Between the hip and knee servos of a robot's left thigh, this part ties their outer faces together at x 7 and gives the knee's 36 × 18 mm amplifier a seat beside its servo. From the hip pitch axis (x outward from the hip roll axis, y back, z up along the thigh's front wall), the knee servo, 39 × 19 × 19.5 mm with 1.2 mm chamfers, turns about (y, z) = (17.1, −74.1) and points forward, rising 25°; along it lie M2 inserts 7 mm behind and 27 mm ahead of its axis, 14 mm apart, a 5 mm boss on the axis and a 13.5 mm motor 21 mm ahead, both standing outward. The hip servo has inserts at y −16.2, z −33.4 and −47.4 and a 16 mm horn at y 10.8, z −40.4, and a front wall with its inner face at y −21.9 sends M2 screws back at x 4, z −33.9 and −46.9, and one through a flap leaning 15° at z −63.3; the knee gives up to 1.36 N·m, and two a year are made. The amplifier stands on four self-clinching M1.6 standoffs for 2.4 mm holes, 32 × 14 mm apart; its supply lead comes in from outside at y −12.5, z −54.5, with a plug of 6.2 × 3.1 mm.

Two servos, a front wall and an amplifier all meet here, in three directions. A folded plate of 1 mm 5052-H32 reaches them all in one piece.

The main face takes the knee servo's four inserts and two of the hip servo's. At 1.36 N·m each knee screw carries about 1360 / (4 × 18.4) = 18.5 N, even if the other side of the servo helps with nothing. Holes of 5.4 and 14.2 mm clear boss and motor. The rear edge stops 1 mm short of the hip servo's horn.

Two tabs turn inward behind the front wall, the lower one tilted by 15° with the flap. They hold three clinch nuts, so the wall can be screwed on from outside after the servos are in.

Along the knee servo's lower side a shelf folds inward, 0.4 mm clear of the case. The amplifier stands on it on four standoffs, within the width of the leg, and the servo's lead passes a 7.5 mm hole. Another such hole in the main face lets the supply lead in.

The clinch nuts' 3.6 mm holes end 0.25 mm from their bends, and two of the standoffs' holes and two of the knee screws' 0.8 mm from the shelf's. Folding would pull them oval, so the flat blank has only 1 mm pilots for the nuts, the standoffs and those two screws, 1.4 mm or more from the bends. After folding they are drilled to size from outside, before anything is pressed in; the model shows the finished holes.

CAD program (build123d, mm):

```python
"""Knee plate left."""

import math
from collections import namedtuple
from functools import cache
from build123d import *

T = 1
BEND_R = 1  # one thickness
BO = T + BEND_R  # from a wall's outer face to the start of a bend
CLEAR = 2.2
CLINCH_D = 3.6
LID_STANDOFF_D = 2.4
PIVOT_GAP = 3.5


def polar(r, angle, about=(0, 0)):
    return (about[0] + r * math.cos(math.radians(angle)), about[1] + r * math.sin(math.radians(angle)))


def grid(xs, ys):
    return [(x, y) for x in xs for y in ys]


def pair(half, middle=0):
    return (middle - half, middle + half)


Servo = namedtuple("Servo", "length width height nose idler", defaults=[False])  # nose: output axis to the near end
LOW = Servo(36, 18, 26, 9)
LEG = Servo(39, 19, 19.5, 9.5, idler=True)
POST_IN = 2.5
BOSS_PASS = 5.4
HORN_D = 16
MOTOR_AT = 21
LID_L = 36
LID_W = 18
LID_EDGE = 2
LIDS = {"Amplifier": (LID_W, LID_L), "Small amplifier": (17, 30)}
CABLE_PASS = 7.5  # a lead's plug goes through it
LINK_L = 76  # thigh and shin
LEAN = 13  # of a link's front wall against the link
BELT_PITCH = 3
BELT_TEETH = 45
BELT_BACK = 0.9
PULLEY_TEETH = 17
PITCH_R = PULLEY_TEETH * BELT_PITCH / (2 * math.pi)
ROLLER = (4, 13, 5)
BELT_KINK = 7.5
KINK, KINK_R = math.radians(BELT_KINK), PITCH_R + BELT_BACK + ROLLER[1] / 2
BELT_C = ((BELT_TEETH - PULLEY_TEETH) * BELT_PITCH + 2 * KINK_R * (math.tan(KINK) - KINK)) / (1 + 1 / math.cos(KINK))
BELT_ANGLE = 15  # of the belt against the front wall
LEG_IN = -LOW.width / 2 - PIVOT_GAP  # the pitch servos lie from here ...
LEG_OUT = LEG_IN + LEG.height  # ... to here
LEG_MIDDLE = (LEG_IN + LEG_OUT) / 2
MOTOR_PASS = 14.2
THIGH_DRIVE = polar(BELT_C, BELT_ANGLE - 90)  # (y, z) from the hip pitch axis
THIGH_KNEE = polar(LINK_L, LEAN - 90)
KNEE_TURN = 155  # the way of the knee servo's far end
THIGH_FRONT = THIGH_DRIVE[0] - (LEG.length - LEG.nose) - 3.2  # inner face of the front wall; tabs and nuts lie behind it
THIGH_CREST = -50.5
GUARD_ANGLE, GUARD_L, GUARD_SCREW, GUARD_TAB = 15, 18, 13, (3.5, 6.3)
THIGH_SCREW_X, THIGH_SCREW_Z = 6.7, 6.5
KNEE_LID = 11
KNEE_SHELF, KNEE_RIM, KNEE_LEAD = LEG.width / 2 + 0.4, 0.7, (-12.5, -54.5)
X = Vector(1, 0, 0)
Y = Vector(0, 1, 0)


def side(x):
    """Sketch plane (y, z) of a wall that lies from x to x + T."""
    return Plane.YZ.offset(x)


def front(y):
    """Sketch plane (x, z) of a wall that lies from y to y - T."""
    return Plane.XZ.offset(-y)


def outline(*corners, mode=Mode.ADD):
    """A polygon; a corner is (u, v) or (u, v, radius)."""
    face = Face(Wire.make_polygon([c[:2] for c in corners]))
    for c in corners:
        if len(c) > 2 and c[2]:
            face = face.fillet_2d(c[2], [face.vertices().sort_by_distance(c[:2])[0]])
    add(face if face.normal_at().Z > 0 else -face, mode=mode)


def patch(u0, u1, v0, v1, radii=(0, 0, 0, 0), mode=Mode.ADD):
    """A rectangle with radii at (u0, v0), (u1, v0), (u1, v1) and (u0, v1)."""
    outline(*[(u, v, r) for (u, v), r in zip(((u0, v0), (u1, v0), (u1, v1), (u0, v1)), radii)], mode=mode)


def holes(d, *points):
    with Locations(*points):
        Circle(d / 2, mode=Mode.SUBTRACT)


def bend(start, end, first, second, t=T):
    """The bend between two walls whose outer faces look along first and second; start to end is its centre line."""
    a, b, r = Vector(start), Vector(end), BEND_R * t / T
    strip = Face(Wire.make_polygon([a + first * r, b + first * r, b + first * (r + t), a + first * (r + t)]))
    revolve(strip, Axis(a, first.cross(second)), first.get_angle(second))


def lid_holes(centre=(0, 0), kind="Amplifier", lying=False):
    return grid(*[pair(size / 2 - LID_EDGE, middle) for size, middle in zip(LIDS[kind][::-1 if lying else 1], centre)])


def along(origin, angle, ahead, aside=0):
    """The point so far ahead of origin at this angle, and aside to its left."""
    return polar(aside, angle + 90, polar(ahead, angle, origin))


def near_posts(servo):
    """The corner posts beside the output, as (aside, along the case from the output)."""
    return grid(pair(servo.width / 2 - POST_IN), [POST_IN - servo.nose])


def far_posts(servo):
    return grid(pair(servo.width / 2 - POST_IN), [servo.length - servo.nose - POST_IN])


def posts(servo):
    return near_posts(servo) + far_posts(servo)


def hip_drive(ahead, aside=0):
    """A thigh point (y, z) along the hip pitch servo; aside is downward."""
    return along(THIGH_DRIVE, 180, ahead, aside)


def knee(ahead, aside=0):
    """A thigh point (y, z) along the knee servo; aside is toward its amplifier."""
    return along(THIGH_KNEE, KNEE_TURN, ahead, aside)


def guard(down, behind=0):
    """A thigh point (y, z) down the knee guard, which is the front wall's flap, and behind its inner face."""
    return along((THIGH_FRONT + BEND_R, THIGH_CREST), GUARD_ANGLE - 90, down, behind - BEND_R)


def across(angle):
    """The unit vector at this angle in a link's (y, z) plane."""
    return Vector(0, *polar(1, angle))


def on_servo(place, points):
    """The points (aside, ahead) of a leg servo in its link; place is hip_drive or knee."""
    return [place(ahead, aside) for aside, ahead in points]


GUARD_OUT = across(GUARD_ANGLE + 180)
THIGH_FRONT_SCREWS = {inward: grid([LEG_MIDDLE - inward * THIGH_SCREW_X], pair(THIGH_SCREW_Z, THIGH_DRIVE[1])) for inward in (1, -1)}
THIGH_TAB = pair(LEG.width / 2, THIGH_DRIVE[1])
THIGH_STRUTS, KNEE_PLATE_SCREWS = on_servo(hip_drive, far_posts(LEG)), on_servo(knee, posts(LEG))
KNEE_LID_X = LEG_OUT - BEND_R - LID_W / 2


def guard_plane(behind=0):
    """Sketch plane (x, up) of the knee guard, or of the tabs behind it."""
    return Plane((0, *guard(0, behind)), x_dir=X, z_dir=GUARD_OUT)


def guard_screw(inward):
    return (LEG_MIDDLE - inward * THIGH_SCREW_X, -GUARD_SCREW)


def thigh_tabs(wall, inward):
    """The sketches of the tabs that a side plate turns behind front wall and knee guard; wall is the plate's inner face."""
    span = (wall + inward * BEND_R, wall + inward * GUARD_TAB[1])
    with BuildSketch(front(THIGH_FRONT + T)) as upper:
        patch(*span, *THIGH_TAB, (0, 1, 1, 0))
        holes(CLINCH_D, *THIGH_FRONT_SCREWS[inward])
    with BuildSketch(guard_plane(T)) as lower:
        patch(*span, *pair(GUARD_TAB[0], -GUARD_SCREW), (0, 1, 1, 0))
        holes(CLINCH_D, guard_screw(inward))
    return [upper.sketch, lower.sketch]


def thigh_tab_bends(wall, inward):
    bend(*[(wall + inward * BEND_R, THIGH_FRONT + BO, z) for z in THIGH_TAB], -inward * X, -Y)
    bend(*[(wall + inward * BEND_R, *guard(down, BO)) for down in pair(GUARD_TAB[0], GUARD_SCREW)], -inward * X, GUARD_OUT)


def knee_lid_plane():
    """Sketch plane (x, along the servo) of the shelf that carries the knee's amplifier."""
    return Plane((0, *knee(KNEE_LID, KNEE_SHELF)), x_dir=X, z_dir=across(KNEE_TURN + 90))


@cache
def make_knee_plate_left():
    """As finished. Holes for nuts and standoffs, and the knee screws' two beside the shelf, are 1 mm pilots until the plate is folded."""
    half, (bottom, top), fold = LEG.width / 2, THIGH_TAB, KNEE_SHELF - BEND_R
    near, far = pair(LID_L / 2 + KNEE_RIM, KNEE_LID)
    rim = THIGH_DRIVE[0] - HORN_D / 2 - 1
    with BuildPart() as plate:
        with BuildSketch(side(LEG_OUT)):
            outline((THIGH_FRONT + BO, top), (THIGH_FRONT + BO, bottom), guard(3, BO), guard(GUARD_L, BO), knee(far + 1, fold), knee(-LEG.nose - 1, fold),
                    (*knee(-LEG.nose - 1, -half - 0.5), 2), (*knee(half, -half - 0.5), 4), (rim, bottom, 4), (rim, top, 2))
            holes(BOSS_PASS, THIGH_KNEE)
            holes(MOTOR_PASS, knee(MOTOR_AT))
            holes(CLEAR, *KNEE_PLATE_SCREWS, *THIGH_STRUTS)
            holes(CABLE_PASS, KNEE_LEAD)
        extrude(amount=T)
        for tab in thigh_tabs(LEG_OUT, -1):
            extrude(tab, T)
        thigh_tab_bends(LEG_OUT, -1)
        with BuildSketch(knee_lid_plane()):
            patch(KNEE_LID_X - LID_W / 2 - KNEE_RIM, LEG_OUT - BEND_R, *pair(LID_L / 2 + KNEE_RIM), (1.5, 0, 0, 1.5))
            holes(CABLE_PASS, (KNEE_LID_X, 0))
            holes(LID_STANDOFF_D, *lid_holes((KNEE_LID_X, 0)))
        extrude(amount=T)
        bend((LEG_OUT - BEND_R, *knee(near, fold)), (LEG_OUT - BEND_R, *knee(far, fold)), X, across(KNEE_TURN + 90))
    return plate.part


result = make_knee_plate_left()
```
